If a robot's shoulder runs past its travel, this piece has to stop the arm, spare everything around it, and be cheap to renew. Datum: the arm's underside.

- It screws in from below: M24 x 1.5, 17.5 mm long, above a seat 25 mm up inside the arm. Below the seat the opening is 32 mm wide.
- It carries a urethane buffer ring, 26 mm outside and 7 mm high, from 0.5 to 7.5 mm below the underside. The ring's bore is made to suit.
- The ring strikes a fixed flank that spans 3 to 9 mm below the underside.
- Energy: 110 J, the motor's share included, with at most 7 mm of give beyond the ring's own.
- The seat may see up to 18 kN.
- It must come out from below with a hand tool.
- Indoors; 500 a year, plus spares.

To take 110 J within 7 mm, something must yield at about 16 kN, and a spring of that size won't fit a 32 mm opening. So the pin itself bends, once. Mild steel S235 does that without snapping, and turning from bar keeps the spare cheap.

The neck is 20 mm. The blow lands about 25 mm below its root, so it yields at 235 x (20³/6) / 25 = 12.5 kN. Over 7 mm that is 88 J. The ring can't supply the rest: even with its 3 mm wall squeezed flat, it would add less than 12.5 x 3 / 2 = 19 J. So, hardening aside, a pin of bar at its minimum strength misses the 110 J, by 3 J at the very least and by nearly 22 J if the ring gives little. The 18 kN limit allows up to about 340 MPa, but steel hardens as it bends: S235 has a tensile strength of at least 360 MPa, which could put 360 x (20³/6) / 25 = 19 kN on the seat. So the bar can't be chosen by its yield alone. A pin from each batch of bar must be bent in a press, loaded 25 mm below its root: over 7 mm it must average at least 15.7 kN, which is 110 J without the ring, and never pass 18 kN. If it passes 18 kN, the neck must be turned thinner above the ring and a new pin bent. This has to be tested.

Thinning lowers the average along with the peak, so it helps only if the average is at least 15.7 / 18 = 87% of the peak. S235 may start to yield at 235 / 360 = 65% of its tensile strength, so no sum shows a neck that surely meets both needs. Unless a bent pin does, the lead engineer has to choose: a seat that bears about 15.7 / 0.65 = 24 kN, or 110 / (18 x 0.65) = 9.4 mm of give, with a thinner neck and a still wider opening. Either would need the same bending test. The model below has the full 20 mm neck, which is the one to bend first.

The bent neck moves about 5.5 mm at the arm's wall, where a 32 mm opening leaves it 6. The ring would not clear that opening: the pin leans about 16 degrees, which lifts the ring's far side into the opening. At the underside it reaches some 19.3 mm from the axis, where there would be 16. So the arm's designer is asked to widen the opening from 32 to 40 mm through the arm's wall, which leaves the ring 0.7 mm. This must be done before the pin is used. The ring's edge rises about 4 mm, within the wall's 5, so above the wall the opening can stay at 32 mm.

A 30 x 3 mm collar bears on the seat, and a cone leads into it from the neck. A 22 mm lip holds the ring on. Two 4 mm holes in the end take a pin spanner. Zinc plating keeps off rust.

The part in FreeCAD (millimetres):

```python
"""Stop pin."""

import FreeCAD as App
import Part
from FreeCAD import Vector


def both_sides(*points):
    return [(side * x, y) for x, y in points for side in (1, -1)]


STOP_ROOT = 25
STOP_H = 9
STOP_PIN = dict(d=20, collar=(30, 3), thread=24, length=17, relief=(21.7, 3), key=4, key_holes=both_sides((6, 0)))
STOP_LIP = (22, 1.5)


def below(points, z):
    """Places on a face that looks down."""
    return [Vector(x, y, z) for x, y in points]


def drilled(shape, places, d, depth):
    return shape.cut([Part.makeCylinder(d / 2, depth, place) for place in places])


def half_section(points):
    """A turned profile from (diameter, z) corners."""
    corners = [Vector(d / 2, 0, z) for d, z in points]
    return Part.Face(Part.makePolygon(corners + corners[:1]))


def pin_root(pin):
    """A stop pin's collar bears on z = 0; the thread stands above it, and the neck that bends hangs below."""
    (collar, thick), (relief, run_out) = pin["collar"], pin["relief"]
    d, thread, length = pin["d"], pin["thread"], pin["length"]
    return [
        (d, -thick - 2), (d + 4, -thick), (collar, -thick), (collar, 0),
        (relief, 0), (relief, run_out), (thread, run_out), (thread, length - 1), (thread - 2, length), (0, length),
    ]


def stop_pin_profile():
    end, (lip, lip_h) = -STOP_ROOT - STOP_H, STOP_LIP
    return [(0, end), (lip - 2, end), (lip, end + 1), (lip, end + lip_h), (STOP_PIN["d"], end + lip_h), *pin_root(STOP_PIN)]


pin = half_section(stop_pin_profile()).revolve(Vector(0, 0, 0), Vector(0, 0, 1), 360)
pin = drilled(pin, below(STOP_PIN["key_holes"], -STOP_ROOT - STOP_H), STOP_PIN["key"], STOP_PIN["key"])

result = pin
Part.show(result)
```
